A 210 g toy rover steers by skidding, so its tyres must grip a table when driving and still let go in a turn.

Measured from the wheel's axis and mid-plane:
- The axis runs 15.2 mm above the floor. The next wheel's axis is 32 mm away, and the tyres must not touch.
- The rigid wheel is 20.8 mm across and 13.6 wide. A ridge round its middle rises to 22.4 mm across, within 4.8 mm of the mid-plane.
- Gears turn beside the wheel from 7.35 mm out.
- One tyre may carry about 1 N and pass 11 N mm before it skids. It must stay on, and must not creep round the wheel.
- It goes on by hand, with no glue.
- 80,000 a year.

The axle's height gives the diameter, 30.4 mm, which leaves 1.6 mm to the next tyre. The width matches the wheel's 13.6 mm and stays 0.55 mm off the gears.

It is moulded in TPE, which stretches over the wheel and grips smooth tables. Two beads, 2 mm wide with a bore of 20.5 mm, sit on the 20.8 mm rim either side of the ridge. To get there they stretch by 9%, which hands can manage. Whether their squeeze alone passes 11 N mm without creeping has to be tested.

Between the beads the tyre is hollow, under a crown 2 mm thick, so it gives a little on a hard floor and uses less rubber. The hollow is an undercut, but the soft tyre strips off its core with about 17% of stretch.

The tread has two rows of 16 blocks, 1.2 mm deep. The rows are staggered by half a block, so a gap in one meets a block in the other and the tyre rolls evenly.

The part in build123d (millimetres):

```python
"""Tyre. A hollow tyre with two staggered rows of blocks."""

from build123d import *

LEAD_IN = 0.3
TYRE_D, TYRE_W, TYRE_WALL, TYRE_SHOULDER_W, TYRE_SHOULDER_H = 30.4, 13.6, 2, 3, 1.4
TYRE_STRETCH = 0.15  # a side, of the beads on the rim
TREADS, TREAD_GAP, TREAD_DEPTH = 16, 2.6, 1.2
RIM_D = 20.8


def spun(*points):
    """A solid of revolution about z from (radius, z) points."""
    with BuildPart() as solid:
        with BuildSketch(Plane.XZ):
            Polygon(*points, align=None)
        revolve(axis=Axis.Z)
    return solid.part


r, side, bead = TYRE_D / 2, TYRE_W / 2, RIM_D / 2 - TYRE_STRETCH
crown = r - TREAD_DEPTH - TYRE_WALL
half = [(crown, side - TYRE_WALL - 2 * LEAD_IN), (crown - 2 * LEAD_IN, side - TYRE_WALL), (bead, side - TYRE_WALL), (bead, side),
        (r - TYRE_SHOULDER_H - LEAD_IN * 2, side), (r - TYRE_SHOULDER_H, side - LEAD_IN), (r, side - TYRE_SHOULDER_W)]
body = spun(*half, *[(x, -z) for x, z in reversed(half)])
with BuildPart() as piece:
    add(body)
    for way, start in ((1, 0), (-1, 180 / TREADS)):
        with BuildSketch():
            with PolarLocations(r, TREADS, start):
                Rectangle(2 * TREAD_DEPTH, TREAD_GAP)
        extrude(amount=way * TYRE_W, mode=Mode.SUBTRACT)

result = piece.part
```
